- Side wall and hinge of a small tip-up hood over a spool of gold wire. The operator should see the spool through it.
- Datum: the hinge axis; x forward, z up.
- The hood's cover, a bent sheet 3 mm thick, butts against the inner side. Its outer face runs from x = 12 at z = 17 forward to x = 86, round a 12 mm corner, and down to z = -49.
- The hinge is a shoulder screw, 5 mm in diameter and 5 mm long under a 10 mm head, in a fixed block. A spring washer of 10 mm outside diameter takes 2 mm of that length and presses with 50 N.
- A fixed 5 mm peg stands 10 mm below the axis and projects 5 mm from the block. It must stop the hood shut and at 75° open.
- A fixed plate stands at x = -18. The spool's flange is 10.5 mm from the block's face.
- A hand may push 10 N at the front edge.
- Clean room, 400 a year.

Laser-cut 3 mm acrylic suits this part: it is clear enough to show the spool, it glues to the cover, and it fills the length that the washer leaves on the screw's shoulder.

- **Hinge hole:** 5.2 mm on the 5 mm shoulder. The washer presses the sheet against the screw's head, and that friction holds the hood where it is left.
- **Stop slot:** 5.4 mm wide, on a 10 mm radius round the hole. The peg meets one end with the hood shut and the other at 75°. A 10 N push at the front edge puts 10 x 86 / 10 = 86 N on the peg, or 86 / (5 x 3) = 6 MPa on the acrylic.
- **Webs:** 4.7 mm remain between hole and slot, and 2.7 mm between slot and rear edge.
- **Upper rear corner:** rounded to 15 mm. A square one would swing 22.7 mm from the axis and hit the plate at 18; this one clears it by 1 mm.
- **Front and top edges:** flush with the cover, with the same 12 mm corner. The lower rear corner is cut off at a slant.

The model, in CadQuery:

```python
"""Spool hood cheek, in the machine's coordinates: the hinge axis runs along y at x = 146, z = 1418, and the side toward the block lies at y = -141."""

import math
import cadquery as cq

ACRYLIC_T = 3
HINGE_AT, HOOD_Y_SPAN, HOOD_FRONT, HOOD_Z = (146, 1418), (-141, -62), 232, (1369, 1435)
HOOD_SWING = 75
PEG, PEG_R, PEG_PLAY = (5, 14), 10, 0.4  # the stop peg's diameter and length, its distance from the hinge, its play in the slot

(low, top), (x, z), y = HOOD_Z, HINGE_AT, HOOD_Y_SPAN[0]


def swing_point(radius, angle, along=0):
    """A point (x, z) about the hinge, its angle from straight down towards the back, moved along the swing."""
    a = math.radians(angle)
    return (
        x - radius * math.sin(a) - along * math.cos(a),
        z - radius * math.cos(a) + along * math.sin(a),
    )


def corner(u, v):
    """Selects the plate's edge through (x, z)."""
    return cq.selectors.NearestToPointSelector((u, y + ACRYLIC_T / 2, v))


plate = (
    cq.Workplane("XZ", origin=(0, y, 0))
    .polyline([(x - 15, top), (HOOD_FRONT, top), (HOOD_FRONT, low), (x + 12, low), (x - 15, z - 14)])
    .close()
    .moveTo(x, z)
    .circle(5.2 / 2)
    .extrude(-ACRYLIC_T)
)
plate = plate.edges(corner(x - 15, top)).fillet(15)
plate = plate.edges(corner(HOOD_FRONT, top)).fillet(12)
plate = plate.edges(corner(x - 15, z - 14)).fillet(10)

# An arc about the hinge, whose ends stop a peg
slack = math.degrees(PEG_PLAY / 2 / PEG_R)
start, end = slack, HOOD_SWING - slack
middle = (start + end) / 2
half = (PEG[0] + PEG_PLAY) / 2
swing_slot = (
    cq.Workplane("XZ", origin=(0, y, 0))
    .moveTo(*swing_point(PEG_R + half, start))
    .threePointArc(swing_point(PEG_R + half, middle), swing_point(PEG_R + half, end))
    .threePointArc(swing_point(PEG_R, end, half), swing_point(PEG_R - half, end))
    .threePointArc(swing_point(PEG_R - half, middle), swing_point(PEG_R - half, start))
    .threePointArc(swing_point(PEG_R, start, -half), swing_point(PEG_R + half, start))
    .close()
    .extrude(-ACRYLIC_T)
)

result = plate.cut(swing_slot)
```
